Two steel levers of pruning shears, each 3.8 mm thick, swing about this pivot, which carries 1,500 N across the joint between them. With the first lever's outer face as Z = 0, that lever turns on the pivot in a round 7 mm bore; the second, from Z 3.8 to 7.6, has a 7 mm hole with flats 5.5 mm apart and must hold the pivot still while the owner turns an M5 nut with a single spanner. On the second lever sit a disc spring, 0.27 mm high as set, a 1 mm washer and the 6.2 mm high nut, and the spring must press on the lever and not on the pivot; the tool is used in rain and sap, and we make 200,000 a year.

A stepped bolt does all of this in one piece. It is cold headed from 23MnB4, with a rolled thread, hardened to class 10.9 and zinc plated against the wet.

The shoulder is 6.9 mm, which gives 0.1 mm of play in both bores. From Z 3.5 it has two flats 5.35 mm apart, which key it to the second lever. That section has about 33 mm², so 1,500 N is only 46 MPa in shear.

The shoulder stops at Z 7.3, which is 0.3 mm short of the lever's outer face. The nut therefore always loads the disc spring and never locks against the shoulder. The bolt is 16.5 mm long under the head, so about 1.4 mm of thread shows past the nut and the nut's locking part is fully engaged. The head is 12 mm wide and 2.5 mm high, with a rounded rim.

CAD program (FreeCAD, mm):

```python
"""Pivot bolt."""

import FreeCAD as App
import Part
from FreeCAD import Vector

STRIP, FACE_STOCK = 4, 0.2  # the strip, and what is ground off the cutting faces
JAW = STRIP - FACE_STOCK
THREAD, PITCH, BOLT_L = 5, 0.8, 16.5
BORE, BORE_PLAY, FLATS, FLATS_PLAY = 7, 0.1, 5.5, 0.15  # the shoulder pilots both levers, and two flats key it to the second
FLATS_FROM, SHOULDER_L, LEAD_IN = JAW - 0.3, 2 * JAW - 0.3, 0.3  # each ends short of a face, so that the nut sets the pressure
HEAD_D, HEAD_H, HEAD_R = 12, 2.5, 1.5
THREAD_BLANK, THREAD_FROM = THREAD - 0.65 * PITCH, SHOULDER_L + 1.5 * PITCH


def edges_at(shape, z):
    """The edges that lie at height z."""
    return [e for e in shape.Edges if all(abs(v.Z - z) < 1e-6 for v in e.Vertexes)]


head = Part.makeCylinder(HEAD_D / 2, HEAD_H, Vector(0, 0, -HEAD_H))
head = head.makeFillet(HEAD_R, edges_at(head, -HEAD_H))

# The pivot's section in the second lever: round, with two flats.
# The cylinder's seam is turned to +Y, where a flat cuts it away.
pivot = Part.makeCylinder((BORE - BORE_PLAY) / 2, SHOULDER_L)
pivot = pivot.rotated(Vector(0, 0, 0), Vector(0, 0, 1), 90)
across = FLATS - FLATS_PLAY
for y in (across / 2, -across / 2 - BORE):
    pivot = pivot.cut(
        Part.makeBox(2 * BORE, BORE, SHOULDER_L, Vector(-BORE, y, FLATS_FROM))
    )
pivot = pivot.makeChamfer(LEAD_IN, edges_at(pivot, SHOULDER_L))

blank = Part.makeCylinder(THREAD_BLANK / 2, THREAD_FROM)
thread = Part.makeCylinder(THREAD / 2, BOLT_L - THREAD_FROM, Vector(0, 0, THREAD_FROM))
thread = thread.makeChamfer(0.5, edges_at(thread, BOLT_L))

result = head.fuse(pivot).fuse(blank).fuse(thread)
Part.show(result)
```
